Job: close the end of a covered slide away from its motor, support the ball screw's free end and stop a runaway carriage. Yearly need: 800.

Datum: base end face, outward positive; y from the middle, heights from the underside.

- Screw axis: height 42. Bearing 40 x 12, from −9 to +3, must slide as the screw warms; shaft end at +7, with a 24 mm circlip.
- Base, 170 wide: M8 threads y ±68, height 29.5; M6 y ±50, height 8.5; 6 mm pins y ±68, height 6. Its channel, y ±44 with the floor at 12, is open at this end.
- Cover: ends at +12; inner sides y ±74, flanks at 88.5, middle at 94.5 within y ±43, M6 screws at y ±58, +6.
- Carriage: its tunnel, 66 wide and 71 high, comes up to the base's end.
- Pads push outward with 9 kN at y ±51, height 76.
- A 15 mm grease coupler enters at height 79, y 0.
- Gutters y 72 to 78, floor 36, drain here.

A 12 mm plate ends flush with the cover, but the bearing reaches 9 mm inside the base. A boss 10 high therefore grows inward. It is 52 square, so the carriage's tunnel passes it with 3 mm above and 7 beside.

The 40 H7 bore is 15 deep and leaves the bearing 2 mm to slide outward. A 28 mm recess behind it clears circlip and shaft end, and 3 mm of wall keeps the outside closed.

Plate, boss and bore are milled from 6061-T6. The bearing seat is cut in the same set-up as the pin holes, because these set the screw's height. One pin has a round hole and the other a slot.

Beside the boss, 88 mm of full plate takes the stop load: 9,000 x 46.5 / (88 x 12² / 6) = 198 MPa, of about 275.

A 20 mm hole admits the grease coupler, and its shallow seat takes a plug flush. Two 4 mm holes drain the gutters.

The model, in FreeCAD:

```python
"""Far end plate."""

import math
import FreeCAD as App
import Part
from FreeCAD import Vector

WIDTH = 170
END_T = 12  # end plates
AXIS_Z = 42  # the ball screw
PITCH = {3: 0.5, 4: 0.7, 5: 0.8, 6: 1, 8: 1.25}
CORE = {3: 2.5, 4: 3.3, 5: 4.2, 6: 5, 8: 6.8}
CLEAR = {3: 3.4, 4: 4.5, 5: 5.5, 6: 6.6, 8: 9}
SINK_D = {4: 8, 5: 10, 6: 11, 8: 15}  # for cap heads, but M8 for a button head
SINK_H = {4: 4.4, 5: 5.5, 6: 6.5, 8: 5}
DRILL_PAST = 3  # pitches of core hole under a blind thread
LEAD_IN = 0.5  # chamfer of bores, spigots and dowel holes
EDGE = 0.3  # broken edges and the mouths of threads
DOWEL_D = 6
DOWEL_SLOT_L, DOWEL_SLOT_DEEP = 8, 8  # the second dowel of each pair lies in a slot, so that their distance may stray
WALL_Z, WALL_Y = 62, 78  # top and inner face of the side walls
WALL_BEVEL = 4.5
FLOOR_Z = 12
SEAT_Z = 36  # rail seats
GUTTER_Y = 72  # a gutter along each wall takes what runs off the cover
DRAIN_D = 4  # through the end plates
DRAINS = [(s * (GUTTER_Y + WALL_Y) / 2, SEAT_Z + DRAIN_D / 2) for s in (-1, 1)]  # y, z
MOUNT_Y = 68
END_SCREWS = {d: [(s * y, z) for s in (-1, 1)] for d, y, z in ((6, 50, 8.5), (8, 68, 29.5))}  # y, z by thread; the upper pair takes the buffers' blow
END_DOWELS = [(s * MOUNT_Y, FLOOR_Z / 2) for s in (-1, 1)]  # y, z
COVER_Y = 76.5
COVER_T = 2.5
FLANK_Z = 91
BAND_Z = 97
BAND_Y, BAND_FOOT_Y = 45, 48
COVER_SCREW_Y = 58
COVER_THREAD = 15
COVER_PLAY = 0.6  # round the end plates
NUT_NIPPLE_Z = 79
GREASE_HOLE, PLUG_SEAT_D = 20, 26  # in the far end plate
PLUG_HEAD_T = 1.5
BEARING_D = 40
BOSS_W, BOSS_H, BOSS_R = 52, 10, 12  # on the far end plate
FAR_BORE, FAR_RECESS_D, FAR_RECESS = 15, 28, 19  # depths from the boss's face


def outline(corners):
    """A face on x = 0 through corners (y, z, radius)."""
    points = [Vector(0, y, z) for y, z, _ in corners]
    bends = []
    for i, (_, _, radius) in enumerate(corners):
        corner = points[i]
        back = (points[i - 1] - corner).normalize()
        ahead = (points[(i + 1) % len(points)] - corner).normalize()
        half = back.getAngle(ahead) / 2
        reach = radius / math.tan(half)
        middle = corner + (back + ahead).normalize() * (radius / math.sin(half) - radius)
        bends.append((corner + back * reach, middle, corner + ahead * reach))
    edges = []
    for bend, following in zip(bends, bends[1:] + bends[:1]):
        edges.append(Part.Arc(*bend).toShape())
        edges.append(Part.LineSegment(bend[2], following[0]).toShape())
    return Part.Face(Part.Wire(edges))


def flipped(corners):
    return [(-c[0], *c[1:]) for c in reversed(corners)]


def both_sides(half):
    return half + flipped(half)


def turned(corners):
    """A solid of revolution about z through corners (r, z)."""
    points = [Vector(r, 0, z) for r, z in corners]
    profile = Part.Face(Part.makePolygon(points + points[:1]))
    return profile.revolve(Vector(0, 0, 0), Vector(0, 0, 1), 360)


def bore(d, depth, mouth=LEAD_IN):
    return turned([(0, 0), (0, -depth), (d / 2, -depth), (d / 2, -mouth), (d / 2 + mouth, 0)])


def slot_wire(length, width, z):
    x, r = (length - width) / 2, width / 2
    return Part.Wire([
        Part.Arc(Vector(x, -r, z), Vector(x + r, 0, z), Vector(x, r, z)).toShape(),
        Part.LineSegment(Vector(x, r, z), Vector(-x, r, z)).toShape(),
        Part.Arc(Vector(-x, r, z), Vector(-x - r, 0, z), Vector(-x, -r, z)).toShape(),
        Part.LineSegment(Vector(-x, -r, z), Vector(x, -r, z)).toShape(),
    ])


def dowel_slot():
    """As wide as a dowel, H7, with its lead-in; it points at the other dowel of the pair"""
    return Part.makeLoft([
        slot_wire(DOWEL_SLOT_L + 2 * LEAD_IN, DOWEL_D + 2 * LEAD_IN, 0),
        slot_wire(DOWEL_SLOT_L, DOWEL_D, -LEAD_IN),
        slot_wire(DOWEL_SLOT_L, DOWEL_D, -DOWEL_SLOT_DEEP),
    ], True, True)


def tapped(d, depth):
    """A blind thread with its chamfer and the core hole under it."""
    drilled = depth + DRILL_PAST * PITCH[d]
    return turned([(0, 0), (0, -drilled), (CORE[d] / 2, -drilled), (CORE[d] / 2, -depth), (d / 2, -depth), (d / 2, -EDGE), (d / 2 + EDGE, 0)])


def counterbore(d, depth):
    sink = SINK_H[d]
    return turned([(0, 0), (0, -depth), (CLEAR[d] / 2, -depth), (CLEAR[d] / 2, -sink), (SINK_D[d] / 2, -sink), (SINK_D[d] / 2, 0)])


def facing(way, points):
    """Places at the points, with their z axis along way."""
    x_dir = Vector(0, 1, 0) if way.x else Vector(1, 0, 0)
    rotation = App.Rotation(x_dir, way.cross(x_dir), way, "ZXY")
    return [App.Placement(Vector(*p), rotation) for p in points]


def cut(part, shape, way, points):
    """Sinks a hole shape into the part, at points on a face that looks along way."""
    for place in facing(way, points):
        part = part.cut(shape.transformed(place.toMatrix()))
    return part


PX = Vector(1, 0, 0)
NX = Vector(-1, 0, 0)
PZ = Vector(0, 0, 1)


def end_plate_outline():
    """It follows the base, carries the walls' bevel on up, and fills the cover."""
    side, bevel_z = COVER_Y - COVER_T - COVER_PLAY, WALL_Z - WALL_BEVEL
    return both_sides([
        (WIDTH / 2, 0, 1), (WIDTH / 2, bevel_z, 1), (side, bevel_z + WIDTH / 2 - side, 5), (side, FLANK_Z - COVER_T, 3),
        (BAND_FOOT_Y - COVER_T, FLANK_Z - COVER_T, 4.5), (BAND_Y - COVER_T, BAND_Z - COVER_T - COVER_PLAY, 2),
    ])


def boss_outline():
    return both_sides([(BOSS_W / 2, AXIS_Z - BOSS_W / 2, BOSS_R), (BOSS_W / 2, AXIS_Z + BOSS_W / 2, BOSS_R)])


def make_drive_end_plate():
    """Its inner face lies on x = 0, its outer face on x = END_T."""
    plate = outline(end_plate_outline()).extrude(PX * END_T)
    for d, places in END_SCREWS.items():
        plate = cut(plate, counterbore(d, END_T), PX, [(END_T, y, z) for y, z in places])
    dowels = [(0, y, z) for y, z in END_DOWELS]
    plate = cut(plate, dowel_slot(), NX, dowels[1:])
    plate = cut(plate, bore(DOWEL_D, END_T), NX, dowels)  # H7
    plate = cut(plate, bore(DRAIN_D, END_T, EDGE), NX, [(0, y, z) for y, z in DRAINS])
    plate = plate.removeSplitter()
    inner = min(plate.Faces, key=lambda f: f.CenterOfMass.x)
    outer = max(plate.Faces, key=lambda f: f.CenterOfMass.x)
    plate = plate.makeChamfer(EDGE, inner.OuterWire.Edges + outer.Edges)
    return cut(plate, tapped(6, COVER_THREAD), PZ, [(END_T / 2, s * COVER_SCREW_Y, FLANK_Z - COVER_T) for s in (-1, 1)])


plate = make_drive_end_plate()
boss = outline(boss_outline()).extrude(NX * BOSS_H)  # boss for the floating bearing
plate = plate.fuse(boss).removeSplitter()
plate = cut(plate, bore(BEARING_D, FAR_BORE), NX, [(-BOSS_H, 0, AXIS_Z)])  # H7: the outer ring slides as the screw warms
plate = cut(plate, bore(FAR_RECESS_D, FAR_RECESS), NX, [(-BOSS_H, 0, AXIS_Z)])  # room for the circlip
plate = cut(plate, bore(GREASE_HOLE, END_T), PX, [(END_T - PLUG_HEAD_T, 0, NUT_NIPPLE_Z)])  # the grease gun's way to the nut's nipple
plate = cut(plate, bore(PLUG_SEAT_D, PLUG_HEAD_T, EDGE), PX, [(END_T, 0, NUT_NIPPLE_Z)])

result = plate
Part.show(result)
```
